- In a capacitance pressure cell, clamps the diaphragm from above and holds an electrode disc at a fixed gap from it, in vacuum.
- Datum: the diaphragm's upper face. The diaphragm is alloy 625, 28.8 mm in diameter, and must be free over 24 mm.
- Below, the cell body has a skirt of 29 mm bore and 30 mm outside that ends 0.54 mm above the datum. Body, diaphragm and this part are welded together.
- The disc's rim is 27 mm in diameter and 3 mm thick and rests on a 0.3 mm shim of 24 mm bore. Its electrodes reach 1.85 mm below the rim and must stop 0.15 mm from the diaphragm.
- A wave spring, 0.6 mm high when fitted, presses on the disc from a cover. The cover has a 27.05 mm spigot 2 mm long and a 30 mm shoulder, and is welded on vacuum-tight.
- Required: 1,000 a year.

The gap fixes the main height. The electrodes must sit 0.15 mm up and reach 1.85 mm below the disc's rim, so the rim lies at 2.0 mm. Less the 0.3 mm shim, the ring needs a shelf 1.7 mm above the diaphragm. The shelf is solid metal down to the diaphragm, so the gap does not depend on a spring.

Below the shelf the bore is 24 mm, the diaphragm's free span. Above it the bore is 27.1 mm, which centres the disc and takes the cover's spigot. Shim, disc, spring and spigot bring the top to 7.6 mm.

Outside, a 28.95 mm spigot enters the body's skirt. The 30 mm shoulder starts at 0.59 mm, 0.05 mm above the skirt, so the ring bears on the diaphragm first and the weld closes the slit.

It is turned from alloy 625, which matches the diaphragm in expansion and welding.

CAD program (OpenSCAD, mm):

```openscad
// Reference ring. Holds the diaphragm at the same span as the body does, and carries shim and electrode disc on its shelf.

$fn = 96;

FOIL = 0.3;
CELL_D = 30;
SPAN_D = 24;
DIAPHRAGM_T = 0.46;
SKIRT_BORE = 29;
SKIRT_H = 1;
SHELF_H = 1.7;
DISC_D = 27;
DISC_H = 3;
WAVE_GAP = 0.6;
LID_SPIGOT = 2;
DISC_Z = SHELF_H + FOIL;
LID_Z = DISC_Z + DISC_H + WAVE_GAP;
SEAM = 0.05;
eps = 0.01;

module boss(d, z0, z1) {
    translate([0, 0, z0])
        cylinder(d = d, h = z1 - z0);
}

difference() {
    union() {
        boss(SKIRT_BORE - SEAM, 0, SHELF_H);
        boss(CELL_D, SKIRT_H - DIAPHRAGM_T + SEAM, LID_Z + LID_SPIGOT);
    }
    boss(SPAN_D, -eps, SHELF_H + eps);
    boss(DISC_D + 2 * SEAM, SHELF_H, LID_Z + LID_SPIGOT + eps);
}
```
